Front half of a 600 V, three-pole breaker's case, 2,000 a year. It must cover the live parts and keep the poles' arcs apart.

Heights z are from the case's back, x from its middle toward the load end; poles at y 0 and ±44.

- The base meets it at z 50, 258 x 141. Its insulating walls round the lugs rise to z 84 at both ends and must not be interrupted.
- Four 4.2 x 50 screws on 214 x 129 hold the halves together.
- A toggle, 21 wide, pivots at x -8, z 44 and swings 16.5° toward the line end and 13.6° back. Its curved shield has a radius of 54.5 and is 30 wide.
- M14 lug screws at x ±113 are tightened from the front.
- Setting dials with 10.4 heads sit at x 82, y -48.7, 4.7 and 48.7.
- The outer contact arms, 8 wide, stop at x -30, z 48, sloping 15°.
- Steel straps lie on the front at z 97. Four M6 screws on 214.5 x 44 pass through them and the whole case.
- A crossbar, 24 thick, carries the arms. It lies across the poles at x 20, z 20, in notches of the base's walls that the cover must close from above.
- A trip unit lies across all poles from x 55 to 92.8. Its lid is at z 83, and the heads of two screws, 8.2 wide, stand 3 above it at x 76, y ±22.

Arcs burn under this cover, so it is BMC, compression moulded, with 0.6° of draft on most walls. The straps bear on it at z 97. The cover's screws sit at z 89, so their heads stay below the straps.

Over the lugs the cover is a roof only, its underside at z 84. The base's walls rise to it unbroken, so no seam passes a lug.

The toggle's slot is 48.5 x 24. The shield behind it is 3 wider on each side and closes it. The cover is hollowed to a radius of 54.9 for the shield, and its crown, at z 101.3, leaves 2.4 of wall there.

Holes of 21 let a key reach the M14 lug screws, and holes of 10.9 take the dials. Two posts, 9 square, come down from the roof and end in 15° faces; the outer arms stop against them. Walls between the poles meet those of the base, except over the trip unit, where they end at z 83.2, just above its lid.

The model, in CadQuery:

```python
"""Breaker cover."""

from math import cos, radians, sin
import cadquery as cq


def span(size, middle=0):
    return middle - size / 2, middle + size / 2


def turned(point, about, angle):
    """A point of a plane, turned about another."""
    x, y, a = point[0] - about[0], point[1] - about[1], radians(angle)
    return about[0] + x * cos(a) - y * sin(a), about[1] + x * sin(a) + y * cos(a)


def polar(start, length, angle):
    return turned((start[0] + length, start[1]), start, angle)


DRAFT = 0.6  # degrees, unless a moulding has its own
POLE = 44
POLES = (-POLE, 0, POLE)
CASE_L, CASE_W = 258, 141  # at the seam
SEAM, CEILING, FACE = 50, 92, 97
EDGE_R = 1
NOSE_X, NOSE_W = -113.5, 137.5  # the narrower line end
LUG_X, LUG_ACCESS_D = 113, 21
LUG_ROOM_H = 84
END_GROOVE_W, END_GROOVE_DEEP = 4.5, 12  # between the lugs
MOUNT_PITCH = 214.5
MOUNTS = [(x, y) for x in span(MOUNT_PITCH) for y in span(POLE)]
COVER_SCREW_PITCH = 214
COVER_SCREW_W = 129
COVER_SCREWS = [(x, y) for x in span(COVER_SCREW_PITCH) for y in span(COVER_SCREW_W)]
COVER_SEAT, COVER_NOTCH = 89, 10.5
RAISED_X, RAISED_W, RAISED_H = (-58, 44.5), 137, 99
GROOVE_X, GROOVE_H = (45, 51), 95.3
PANEL_X, PANEL_W, PANEL_DEEP = (55.5, 100), 129.5, 0.6
NAMEPLATE_X, NAMEPLATE_W = (-77, -58.5), 131  # its seat
RIM_X, RIM_W, RIM_H = (-53.5, 37), 62.5, 103  # round the toggle
RIM_T, RIM_R, RIM_FLOOR = 3.8, 5.5, 96
DISH_DRAFT, DISH_R, DISH_BLEND = 5, 3, 2
CROWN_R, CROWN_H, CROWN_BLEND = 70, 101.3, 15
SLOT_X, SLOT_W = (-31, 17.5), 24
LEGENDS_X, LEGEND_W, LEGEND_FLOOR = [(-48.5, -38.5), (22, 32)], 10, 94
RATING_X, RATING_W = (59, 67), 14.5
DIAL_X, DIAL_OFFSET, DIAL_D = 82, 4.7, 10.4
DIALS = [(DIAL_X, -POLE - DIAL_OFFSET), (DIAL_X, DIAL_OFFSET), (DIAL_X, POLE + DIAL_OFFSET)]
TICKS, TICK_R = 9, 7.2
TICK, TICK_DEEP = (2, 0.6), 0.4
LEDGE = 14  # the floor that carries bars and frame
ROOM_X, ROOMS_W, ROOM_R = 93, (38.4, 40.4, 38.4), 1.5
CHAMBER_W, CHUTE_RIB = 37.8, (-57.4, -54.3)
THROAT_L, THROAT_W = 12, 22
FRAME_ROOM_X, FRAME_ROOM_W = (-50, -15), 42.6  # in the cover, 1.3 clear of the staked tabs on the mechanism's side plates
LIP_X, LIP_W = (-90, 51), 42.4
LIP_H, LIP_PLAY = 4, 0.15
END_WALLS_X, END_WALLS_W = ROOM_X + 0.3, 120.8  # the base's walls round the lugs rise to the cover's roof
END_TONGUE_X, END_TONGUE = -94.3, (6, 3.4)  # length, width: the cover's walls between the arcs enter them
SPIGOT_D, SPIGOT_TOP, MOUNT_HOLE = 11, LUG_ROOM_H + 6, 7.6
COVER_HOLE = 5.4
RIB_T = 3
BARRIER_X, BARRIER_TOP = 97.5, 86
BARRIER_GROOVE = (3.2, 27.8)  # at its mouth
CHIMNEY_SEAT_DRAFT = 4.4  # degrees: at the line end each access hole narrows round a tube that shields the lug screw
ARM_H = 10
WIPE = 3  # degrees that an arm gives once its contacts touch
CROSSBAR_AT, OPENING = (20, 20), 18
CROSSBAR_D = 24  # the insulating shaft that carries the contact arms
ARM_SHUT = (-23, 27)
ARM_AT = turned(ARM_SHUT, CROSSBAR_AT, -OPENING)
FRAME_Y = 17
ARM_POST, ARM_POST_W = turned((ARM_AT[0] - 13, ARM_AT[1] + ARM_H / 2 + 0.05), ARM_AT, WIPE - OPENING), 9  # in the cover, for the outer arms
HANDLE_AT = (-8, 44)
SHIELD_R = (51.5, 54.5)
SHIELD_ROOM = (2 * SHIELD_R[1] + 0.8, 2 * FRAME_Y + 1)  # in the cover
TRIP_X = (55, 92.8)
TRIP_PLAY = 0.2
TRIP_TOP = 80
LID_T = 3
LID_SCREWS = [(76, y) for y in span(POLE)]
LID_TOP = TRIP_TOP + LID_T
LID_CAP_D, LID_CAP_BORE, LID_CAP_DEEP = 13, 9, 3.6  # bosses in the walls between the poles, bored to clear the heads of the trip lid's screws
DIAL_TURN = 270
DIAL_LUG_H = 89.2
DIAL_STOP_R, DIAL_STOP_D = 9.3, 3.2


def pads(centres, length, width, ends, taper=DRAFT, r=0):
    """A pattern of drafted blocks of one size."""
    sketch = cq.Sketch().push(centres).rect(length, width).reset()
    if r:
        sketch = sketch.vertices().fillet(r)
    return cq.Workplane("XY", origin=(0, 0, ends[0])).placeSketch(sketch).extrude(ends[1] - ends[0], taper=taper)


def block(xs, ys, ends, taper=0, r=0):
    return pads([(sum(xs) / 2, sum(ys) / 2)], xs[1] - xs[0], ys[1] - ys[0], ends, taper, r)


def rounds(centres, d, ends, taper=0):
    return (
        cq.Workplane("XY", origin=(0, 0, ends[0]))
        .pushPoints(centres)
        .circle(d / 2)
        .extrude(ends[1] - ends[0], taper=taper)
    )


DIAL_STOPS = [(x, y + (DIAL_STOP_R if y > 0 else -DIAL_STOP_R)) for x, y in DIALS]
LIPS, LIP_TOP = [(sum(LIP_X) / 2, y) for y in span(2 * POLE)], SEAM + LIP_H
END_TONGUES = [(END_TONGUE_X, y) for y in span(POLE)]
LOAD_BARRIERS = [(BARRIER_X, y) for y in POLES]

inner_x, inner_w = (RIM_X[0] + RIM_T, RIM_X[1] - RIM_T), RIM_W - 2 * RIM_T
over_crown = (
    cq.Sketch()
    .push([(HANDLE_AT[0], RIM_FLOOR + RIM_H / 2)])
    .rect(CASE_L, RIM_H)
    .reset()
    .push([(HANDLE_AT[0], CROWN_H - CROWN_R)])
    .circle(CROWN_R, mode="s")
    .reset()
    .vertices(
        cq.selectors.BoxSelector(
            (HANDLE_AT[0] - CROWN_R, RIM_FLOOR - 1, -1), (HANDLE_AT[0] + CROWN_R, RIM_FLOOR + 1, 1)
        )
    )
    .fillet(CROWN_BLEND)
)
dish = (
    cq.Workplane("XZ")
    .placeSketch(over_crown)
    .extrude(RIM_W, both=True)
    .intersect(block(inner_x, span(inner_w), (RIM_H + 1, RIM_FLOOR - 1), DISH_DRAFT, DISH_R))
)
dish = dish.edges().filter(lambda edge: edge.BoundingBox().zmax < RIM_H).fillet(DISH_BLEND)

# case, raised middle and rim
cover = block((NOSE_X, CASE_L / 2), span(CASE_W), (SEAM, FACE), DRAFT)
cover = cover.union(block((-CASE_L / 2, NOSE_X + 2), span(NOSE_W), (SEAM, FACE), DRAFT))
cover = cover.edges("|X and >Z").filter(lambda edge: edge.Length() > POLE).fillet(EDGE_R)
cover = cover.union(block(RAISED_X, span(RAISED_W), (FACE, RAISED_H), 20, 2.5))
cover = cover.faces(">Z").edges().fillet(1.5 * EDGE_R)
groove = (
    cq.Sketch()
    .polygon([
        (GROOVE_X[0], FACE),
        (GROOVE_X[0] + 1, GROOVE_H),
        (GROOVE_X[1] - 1, GROOVE_H),
        (GROOVE_X[1], FACE),
        (GROOVE_X[0], FACE),
    ])
    .vertices("<Y")
    .fillet(1.5)
)
cover = cover.cut(cq.Workplane("XZ").placeSketch(groove).extrude(CASE_W / 2, both=True))
cover = cover.union(block(RIM_X, span(RIM_W), (RAISED_H, RIM_H), 3, RIM_R))
cover = cover.edges(
    cq.selectors.BoxSelector(
        (RIM_X[0] - 0.1, -RIM_W / 2 - 0.1, RAISED_H - 0.1), (RIM_X[1] + 0.1, RIM_W / 2 + 0.1, RAISED_H + 0.1)
    )
).fillet(EDGE_R)
cover = cover.cut(dish)
cover = cover.faces(">Z").edges().fillet(1.5 * EDGE_R)

# pole rooms and arc chambers
for y, width in zip(POLES, ROOMS_W):
    cover = cover.cut(block((CHUTE_RIB[1], ROOM_X), span(width, y), (SEAM, CEILING), DRAFT, ROOM_R))
chambers = [((CHUTE_RIB[0] - ROOM_X) / 2, y) for y in POLES]
cover = cover.cut(pads(chambers, ROOM_X + CHUTE_RIB[0], CHAMBER_W, (SEAM, CEILING), r=ROOM_R))
cover = cover.cut(block(FRAME_ROOM_X, span(FRAME_ROOM_W), (SEAM, CEILING), DRAFT, EDGE_R))
cover = cover.cut(pads([(sum(CHUTE_RIB) / 2, y) for y in POLES], THROAT_L, THROAT_W, (SEAM, LUG_ROOM_H)))

# where the base's walls round the lugs stand in the cover
cover = cover.cut(
    pads(
        [(x, 0) for x in span(CASE_L)],
        CASE_L - 2 * (END_WALLS_X - 1.2),
        END_WALLS_W + 2 * LIP_PLAY,
        (SEAM, LUG_ROOM_H),
    )
)
# end grooves lengthen the way over the end faces from lug to lug
end_grooves = [(x, y) for x in span(CASE_L) for y in span(POLE)]
cover = cover.cut(pads(end_grooves, 2 * END_GROOVE_DEEP, END_GROOVE_W, (LUG_ROOM_H, CEILING), r=EDGE_R))
cover = cover.union(pads(END_TONGUES, *END_TONGUE, (LUG_ROOM_H, SEAM)))
cover = cover.cut(pads(LOAD_BARRIERS, *BARRIER_GROOVE, (LUG_ROOM_H, BARRIER_TOP + 0.3)))
cover = cover.cut(
    pads(LIPS, LIP_X[1] - LIP_X[0] + 2 * LIP_PLAY, LIP_W + 2 * LIP_PLAY, (SEAM, LIP_TOP + LIP_PLAY))
)
cover = cover.cut(rounds(MOUNTS, SPIGOT_D + 4 * LIP_PLAY, (LUG_ROOM_H, SPIGOT_TOP + 2 * LIP_PLAY), DRAFT))
# the poles' walls come down on the trip lid
cover = cover.cut(block((TRIP_X[0] - TRIP_PLAY, ROOM_X), span(2 * POLE), (SEAM, LID_TOP + TRIP_PLAY), DRAFT))
cover = cover.union(rounds(LID_SCREWS, LID_CAP_D, (CEILING, LID_TOP + TRIP_PLAY), DRAFT))
cover = cover.cut(rounds(LID_SCREWS, LID_CAP_BORE, (LID_TOP, LID_TOP + LID_CAP_DEEP), DRAFT))

# seats and openings of the face
cover = cover.cut(block(PANEL_X, span(PANEL_W), (FACE, FACE - PANEL_DEEP), r=2.5))
cover = cover.cut(block(NAMEPLATE_X, span(NAMEPLATE_W), (FACE, FACE - PANEL_DEEP)))
cover = cover.cut(
    cq.Workplane("XZ").center(*HANDLE_AT).circle(SHIELD_ROOM[0] / 2).extrude(SHIELD_ROOM[1] / 2, both=True)
)
cover = cover.cut(block(SLOT_X, span(SLOT_W), (RIM_H, CEILING - 1), DRAFT))
for xs in LEGENDS_X:
    cover = cover.cut(block(xs, span(LEGEND_W), (CROWN_H, LEGEND_FLOOR), DRAFT))
cover = cover.cut(block(RATING_X, span(RATING_W), (CEILING, FACE), DRAFT))
cover = cover.cut(rounds(DIALS, DIAL_D + 0.5, (FACE, CEILING), DRAFT))
for x, y in DIALS:  # ticks of the dials
    cover = cover.cut(
        cq.Workplane("XY", origin=(x, y, FACE - PANEL_DEEP))
        .polarArray(TICK_R, 180 - DIAL_TURN / 2, DIAL_TURN, TICKS)
        .rect(*TICK)
        .extrude(-TICK_DEEP)
    )

# access to lugs and screws
for x, taper in ((-LUG_X, CHIMNEY_SEAT_DRAFT), (LUG_X, DRAFT)):
    cover = cover.cut(rounds([(x, y) for y in POLES], LUG_ACCESS_D, (FACE, LUG_ROOM_H), taper))
cover = cover.cut(rounds(MOUNTS, MOUNT_HOLE, (LUG_ROOM_H, FACE), DRAFT))
cover = cover.cut(
    cq.Workplane("XY", origin=(0, 0, FACE))
    .pushPoints([(x, 1.1 * y) for x, y in COVER_SCREWS])
    .slot2D(0.2 * COVER_SCREW_W / 2 + COVER_NOTCH, COVER_NOTCH, 90)
    .extrude(COVER_SEAT - FACE, taper=DRAFT)
)
cover = cover.cut(rounds(COVER_SCREWS, COVER_HOLE, (SEAM, COVER_SEAT), DRAFT))

tongues = [(CROSSBAR_AT[0], y) for y in span(POLE + 1)]  # they close the crossbar's notches
cover = cover.union(pads(tongues, CROSSBAR_D + 0.6, 4.2, (LIP_TOP + LIP_PLAY, CROSSBAR_AT[1] + CROSSBAR_D / 4)))
cover = cover.cut(cq.Workplane("XZ").center(*CROSSBAR_AT).circle((CROSSBAR_D + 0.3) / 2).extrude(POLE, both=True))
arm_posts = [(ARM_POST[0], y) for y in span(2 * POLE)]
cover = cover.union(pads(arm_posts, ARM_POST_W, ARM_POST_W, (CEILING, ARM_POST[1] - RIB_T)))
slope = [polar(ARM_POST, reach, WIPE - OPENING) for reach in span(ARM_POST_W)]
cover = cover.cut(
    cq.Workplane("XZ")
    .polyline(slope + [(x, LEDGE) for x, _ in slope[::-1]])
    .close()
    .extrude(CASE_W / 2, both=True)
)
cover = cover.union(rounds(DIAL_STOPS, DIAL_STOP_D, (CEILING, DIAL_LUG_H)))

result = cover
```
